On the back of a dozer blade runs a box tube, 40 mm wide with corners of 12 mm radius. Two small eyes on top of it hold the front of the machine on its trailer and also take two of the three slings when it is craned. Datum is the tube's top face, at the back of the blade's plate, which stands 6 mm higher than the tube. The eye must not touch that plate, so that paint and shackle get between. Shackle pins are 13 mm and lie across the machine. Lashing puts 6 kN on an eye, forward over the plate and at most 15° down; lifting puts 2.1 kN on it, straight up. 600 a year, in mud and rain.

A shackle wants a plain plate with a hole, so this is a flat laser-cut piece of 10 mm S355, standing lengthwise and welded to the tube.

The hole is 16 mm, for the 13 mm pin. It sits 20 mm above the tube, and so 14 mm above the blade's upper edge, where the shackle can swing over. A rim of 17 mm radius leaves 9 mm round the hole: 6 kN on 2 x 9 x 10 mm is 33 MPa.

The root is narrower, 24 mm, because the tube's top is mostly rounded corner; its rear end stands about 2 mm off that corner, and the weld fills the gap. The forward part of the lashing load, 5.8 kN at 20 mm height, bends it with 116 N m. That is 121 MPa, about 127 with the direct load, and well inside S355. Lifting gives only 9 MPa. With the hole 23 mm behind the blade's plate, the rim clears it by 6 mm.

The model, in build123d:

```python
"""Lashing eye. Stands on the blade's tube, for a tie-down or a sling's shackle.
The origin lies on the tube's top, under the hole, 23 mm behind the back of the blade's plate; x points forward, z up."""

import math
from collections import namedtuple
from build123d import *

LUG_T = 10
Eye = namedtuple("Eye", "x y r")  # an outline runs round this circle; a negative radius is a hollow
CUT = Mode.SUBTRACT


def polar(length, degrees, start=(0, 0)):
    return start[0] + length * math.cos(math.radians(degrees)), start[1] + length * math.sin(math.radians(degrees))


def slope(a, b):
    return math.degrees(math.atan2(b[1] - a[1], b[0] - a[0]))


def tangent(a, b):
    """The ends of the straight edge from one corner or eye to the next, going anticlockwise."""
    ra, rb = (n.r if isinstance(n, Eye) else 0 for n in (a, b))
    outward = slope(a, b) - 90 - math.degrees(math.asin((rb - ra) / math.dist(a[:2], b[:2])))
    return polar(ra, outward, a), polar(rb, outward, b)


def outline(*nodes, mode=Mode.ADD):
    """Adds a face to the sketch, anticlockwise through corners (x, y), rounded corners (x, y, r) and eyes."""
    sides = [list(tangent(a, b)) for a, b in zip(nodes, nodes[1:] + nodes[:1])]
    headings, edges = [slope(*s) for s in sides], []
    for k, node in enumerate(nodes):
        if len(node) == 3:
            if not isinstance(node, Eye):
                back = node[2] * abs(math.tan(math.radians(headings[k] - headings[k - 1]) / 2))
                sides[k - 1][1], sides[k][0] = polar(-back, headings[k - 1], node), polar(back, headings[k], node)
            edges.append(Edge.make_tangent_arc(sides[k - 1][1], polar(1, headings[k - 1]), sides[k][0]))
    face = Face(Wire(edges + [Edge.make_line(*s) for s in sides]))
    add(face if face.normal_at().Z > 0 else -face, mode=mode)


def holes(d, *places):
    with Locations(*places):
        Circle(d / 2, mode=CUT)


with BuildPart() as lug:
    with BuildSketch(Plane.XZ):
        outline((-12, 0), (12, 0), Eye(0, 20, 17))
        holes(16, (0, 20))
    extrude(amount=LUG_T / 2, both=True)

result = lug.part
```
